- Keeps a hollow sheet-steel pedestal from being crushed where it is screwed down; a vibrating feeder of about 20 kg stands on top.
- Datum: the axis of the M6 screw that passes through, and the deck's upper surface.
- Deck: sheet steel on a frame tube.
- Pedestal: the underside of its top sheet lies 41.72 mm above the deck; its nearest side wall is 18.7 mm from the axis.
- Load: up to 10 kN of screw tension. The feeder adds about 50 N, shaking at 60 Hz.
- Dry, indoors.
- Four in each machine, 480 a year.

The screw's tension decides the section; the feeder's 50 N hardly counts. A tube of 12 mm outside and 2.5 mm wall has 74.6 mm² of steel, so 10 kN gives 134 MPa, against a yield of 235 MPa for S235.

The 7 mm bore leaves 0.5 mm around the screw, which keeps the pillar nearly centred without a shoulder. At 12 mm across it stays far from the pedestal's wall.

The length is the full 41.72 mm between deck and sheet. A shorter pillar would let the sheet bow before it took the load, and the screw would lose tension as the feeder shakes.

Sawn tube gives all this in one cut, with no drilling. The ends are tumbled so that no burr holds the pillar off its seats, and zinc plating keeps rust from the outside and the ends. It hardly reaches the middle of so narrow a bore, but dry indoor air does little harm there.

The model, in CadQuery:

```python
"""Pedestal pillar. It lies along X, the screw's axis: X = 0 is on the deck, and +X points up."""

import cadquery as cq

SHEET_13 = 2.28
PEDESTAL = (224, 244, 44)
PILLAR = (12, 2.5)

d, wall = PILLAR
result = (
    cq.Workplane("YZ")
    .circle(d / 2)
    .circle(d / 2 - wall)
    .extrude(PEDESTAL[2] - SHEET_13)
)
```
